Food lies on these: 22 side by side make the surface of a hand-held grill over a wood fire, so we use 8,800 a year.

Each one bridges two parallel 8 mm rods of 304 stainless, whose centrelines are 346.7 mm apart, and is resistance welded to both. Take the rods' centre plane as height zero. Inside the rods, the bars of a shelf pass below the grill and reach up to 9 mm; the wire must clear them all the way across the middle.

Total food is 4 kg. It may bunch up, so reckon 4 N at the middle of one wire, with no lasting bend. Wires sit at 22 mm pitch, and pieces of 25 mm must not drop through. People wipe and handle the edges. Nothing may flake into the food.

With 4 N at mid-span, a 3 mm wire sees 4 × 347 / 4 / 2.65 = 131 MPa. Soft 304 stainless bears that when cold, as it yields at about 210 MPa, but at 400 °C over the fire it yields at about 100 MPa. So the wire is ordered cold-drawn, with a proof stress of at least 400 MPa, most of which it keeps at that heat. In 2 mm it would be about 440 MPa. At the given pitch, 3 mm leaves gaps of 19 mm, so a 25 mm piece stays on top.

The wire cannot run straight across the rods, because it would foul the shelf's bars. Its middle is raised to 15 mm, so its underside is at 13.5 mm and clears them by 4.5 mm. This flat part is 312 mm long. Under 4 N at its middle it sags about 4 × 347³ / (192 × 200,000 × 3.98) = 1.1 mm, because the other wires keep the rods from twisting and so hold its welded ends; 3.4 mm is left. With ten wires side by side loaded alike, which is all the food, the rods twist too. Ends quite free to turn would let the wire sag 4.4 mm, and ten loaded wires out of 22 turn them about 10/22 as far, so the sag is about 1.1 + 10/22 × (4.4 − 1.1) = 2.6 mm and 1.9 mm is left. Raised to only 13 mm, the middle would clear the bars by 2.5 mm and so touch them. At each end it slopes down at 30 degrees and curls round the outer side of the rod, at a radius that fits the 8 mm bar. That gives the weld a close seat and turns the cut ends down. They still stand open on the outer side of the rod, 1 mm below its centre, where a hand that wipes the edge can meet them.

It is cut from coil and bent. The cut leaves its ends square and sharp, which can cut a hand, so both are deburred and their edges rounded by 0.5 mm before the wire is bent.

CAD program (CadQuery, mm):

```python
"""Grill wire."""

from math import cos, radians, sin
import cadquery as cq

SHELF_SIDE = 520
SHELF_BARS = 5
ROD_D = 8
WIRE_D = 3  # stainless 304, cold-drawn to a proof stress of at least 400 MPa
WIRE_RISE, WIRE_DROP, WIRE_R, WIRE_TIP = 15, 30, 8, 1  # height over the rods; slope and radius of the shoulders; end past the curl
WIRE_END_R = 0.5  # rounds the edges of the cut ends, which hands can meet


def sind(angle):
    return sin(radians(angle))


def cosd(angle):
    return cos(radians(angle))


BAR_PITCH = SHELF_SIDE * cosd(30) / (SHELF_BARS + 1)
GRILL_W = (SHELF_BARS - 1) * BAR_PITCH / cosd(30)
WIRE_CURL = (ROD_D + WIRE_D) / 2
WIRE_RAMP = (WIRE_RISE - WIRE_CURL * cosd(WIRE_DROP) - WIRE_R * (1 - cosd(WIRE_DROP))) / sind(WIRE_DROP)
WIRE_FLAT = GRILL_W - 2 * (WIRE_RAMP * cosd(WIRE_DROP) + (WIRE_R - WIRE_CURL) * sind(WIRE_DROP))


def wire_line():
    """Along y; its ends curl over the rods, which lie at z = 0."""
    flat = WIRE_FLAT / 2
    shoulder_y = flat + WIRE_R * sind(WIRE_DROP)
    shoulder_z = WIRE_RISE - WIRE_R * (1 - cosd(WIRE_DROP))
    ramp_y = shoulder_y + WIRE_RAMP * cosd(WIRE_DROP)
    ramp_z = shoulder_z - WIRE_RAMP * sind(WIRE_DROP)
    tip = GRILL_W / 2 + WIRE_CURL
    return (
        cq.Workplane("YZ")
        .moveTo(-tip, -WIRE_TIP)
        .lineTo(-tip, 0)
        .tangentArcPoint((-ramp_y, ramp_z), relative=False)
        .lineTo(-shoulder_y, shoulder_z)
        .tangentArcPoint((-flat, WIRE_RISE), relative=False)
        .lineTo(flat, WIRE_RISE)
        .tangentArcPoint((shoulder_y, shoulder_z), relative=False)
        .lineTo(ramp_y, ramp_z)
        .tangentArcPoint((tip, 0), relative=False)
        .lineTo(tip, -WIRE_TIP)
        .wire()
    )


path = wire_line()
d = WIRE_D

result = (
    cq.Workplane("XY", origin=(0, -GRILL_W / 2 - WIRE_CURL, -WIRE_TIP))
    .circle(d / 2)
    .sweep(path)
    .faces("%PLANE")
    .edges()
    .fillet(WIRE_END_R)
)
```
